Protect the driver electronics on the back of a servo motor and take heat from six transistors. Distances run rearward from the motor's mounting face. A round collar of 68 mm, 5 mm high, locates the part and has four M2.5 threads on a 62 mm circle at 45°; the 66.6 mm circuit board lies on the collar, with a round notch of 8.4 mm about each thread, its corners rounded to 2 mm, and ends at 6.6 mm. The transistors lie within 9 × 24 mm, centred 16.65 mm from the axis toward the connector, with their tops at 7.6 mm under a soft pad 3 mm thick that wants 0.7 mm of squeeze. The connector is 21 mm wide, reaches 13.5 mm and opens sideways; a 6.7 × 5.4 mm switch, 9 mm off axis on the other side, must stay in reach. All of it passes a 73 mm opening in the customer's plate; 400 a year.

The cover is the transistors' heat sink, which rules out plastic. It is turned from 6061-T6 and milled inside, since 400 a year would hardly repay a casting mould.

At 72 mm outside it passes the 73 mm opening. The connector's top at 13.5 mm sets the height: the side opening is 22 mm wide and reaches 14 mm, the room inside ends at 14.5 mm, and a 1.5 mm end wall makes 16 mm in all.

A land of 9 × 24 mm comes down from the end wall to 9.9 mm. That leaves 2.3 mm above the transistors and gives the pad its 0.7 mm of squeeze. Four posts, 7.6 mm across, blend into the wall and carry the screws, whose 2.5 mm heads vanish in counterbores 2.7 mm deep. A 7.5 mm square window reaches the switch. The outer edge has a 1.5 mm chamfer.

The part in FreeCAD (millimetres):

```python
"""Driver cover. Round cap over the board, with the switch window, the socket's opening and a land that cools the transistors."""

import FreeCAD as App
import Part
from FreeCAD import Vector
from math import acos, cos, degrees, radians, sin

LEAD_IN = 0.5
SCREW_CLEAR = 2.9
COLLAR_D = 68
COLLAR_H = 5
CAP_D, CAP_H, CAP_T, CAP_CHAMFER = 72, 16, 1.5, 1.5
CAP_N = 4
CAP_PCD = 62
CAP_ANGLE = 45
CAP_SINK_D = 5
CAP_SINK_H = 2.7
CAP_ROOM_D, CAP_ROOM_H, CAP_POST_D, CAP_POST_R = 67.6, CAP_H - CAP_T, 7.6, 3
SWITCH_AT, SWITCH_WINDOW, SWITCH_WINDOW_R = (-9, 0), 7.5, 1.3
PORT_W, PORT_H = 22, 14  # opening for the Molex Nano-Fit plug and its latch
BOARD_T = 1.6
LOW_X = 13.9
HIGH_X = 19.4
FET_SIZE = (3.3, 3.3, 1)
PAD_SIZE, PAD_R, PAD_X, PAD_SQUEEZE = (9, 24, 3), 2, (LOW_X + HIGH_X) / 2, 0.7
LAND_Z = COLLAR_H + BOARD_T + FET_SIZE[2] + PAD_SIZE[2] - PAD_SQUEEZE  # the cover's cooling land


def polar(radius, angle, z=0):
    return Vector(radius * cos(radians(angle)), radius * sin(radians(angle)), z)


def spigot(d, start, end, chamfer=LEAD_IN):
    """An outside diameter with its lead-in at start."""
    return [(d / 2 - chamfer, start), (d / 2, start + (chamfer if end > start else -chamfer)), (d / 2, end)]


def bore(d, start, end, chamfer=LEAD_IN):
    """An inside diameter with its lead-in at start."""
    return [(d / 2 + chamfer, start), *spigot(d, start, end, chamfer)[1:]]


CAP_OUTSIDE = spigot(CAP_D, CAP_H, 0, CAP_CHAMFER)
CAP_BORE = bore(COLLAR_D, 0, COLLAR_H)


def half_section(front, rear, rear_bore, front_bore=()):
    """The face that the four contours of a turned piece enclose."""
    points = [Vector(r, 0, z) for r, z in (*rear, *front[::-1], *front_bore, *rear_bore[::-1])]
    return Part.Face(Part.makePolygon(points + points[:1]))


def spaced(count, first=0):
    """The angles of evenly spaced holes."""
    return [first + 360 * k / count for k in range(count)]


def room_round_posts(d, pcd, angles, post_d, corner):
    """A round room with screw posts that blend into its wall."""
    post_r, centre_r = pcd / 2, d / 2 - corner
    # angle at the room's axis between a post and the centre of its blend
    blend = degrees(acos((post_r**2 + centre_r**2 - (post_d / 2 + corner) ** 2) / (2 * post_r * centre_r)))
    edges = []
    for angle, following in zip(angles, angles[1:] + [angles[0] + 360]):
        post = polar(post_r, angle)
        blends = []
        for side in (angle - blend, angle + blend):
            centre = polar(centre_r, side)
            wall = polar(d / 2, side)
            touch = centre + (post - centre).normalize() * corner
            middle = centre + ((wall + touch) * 0.5 - centre).normalize() * corner
            blends.append((wall, middle, touch))
        (wall_1, middle_1, touch_1), (wall_2, middle_2, touch_2) = blends
        edges += [
            Part.Arc(wall_1, middle_1, touch_1).toShape(),
            Part.Arc(touch_1, polar(post_r - post_d / 2, angle), touch_2).toShape(),
            Part.Arc(touch_2, middle_2, wall_2).toShape(),
            Part.Arc(wall_2, polar(d / 2, (angle + following) / 2), polar(d / 2, following - blend)).toShape(),
        ]
    return Part.Face(Part.Wire(edges))


def cap_room():
    return room_round_posts(CAP_ROOM_D, CAP_PCD, spaced(CAP_N, CAP_ANGLE), CAP_POST_D, CAP_POST_R)


def rounded_block(length, width, height, radius, x, y, z):
    """A block with round upright edges, centred on x and y, with its base at z."""
    block = Part.makeBox(length, width, height, Vector(x - length / 2, y - width / 2, z))
    upright = [e for e in block.Edges if e.BoundBox.ZLength > height / 2]
    return block.makeFillet(radius, upright)


section, room = half_section(CAP_OUTSIDE, [], [*CAP_BORE, (0, COLLAR_H)], [(0, CAP_H)]), cap_room()
cap = section.revolve(Vector(0, 0, 0), Vector(0, 0, 1), 360)

# opening for the bus socket
cap = cap.cut(Part.makeBox(PORT_W, PORT_W, PORT_H, Vector(CAP_D / 2 - PORT_W / 2, -PORT_W / 2, 0)))

room = room.translated(Vector(0, 0, COLLAR_H))
cap = cap.cut(room.extrude(Vector(0, 0, CAP_ROOM_H - COLLAR_H)))

# cooling land
land = rounded_block(*PAD_SIZE[:2], CAP_ROOM_H - LAND_Z, PAD_R, PAD_X, 0, LAND_Z)
cap = cap.fuse(land).removeSplitter()

cap = cap.cut(rounded_block(SWITCH_WINDOW, SWITCH_WINDOW, CAP_H, SWITCH_WINDOW_R, *SWITCH_AT, 0))

for angle in spaced(CAP_N, CAP_ANGLE):
    cap = cap.cut(Part.makeCylinder(SCREW_CLEAR / 2, CAP_H, polar(CAP_PCD / 2, angle)))
    cap = cap.cut(Part.makeCylinder(CAP_SINK_D / 2, CAP_SINK_H, polar(CAP_PCD / 2, angle, CAP_H - CAP_SINK_H)))

result = cap.removeSplitter()
Part.show(result)
```
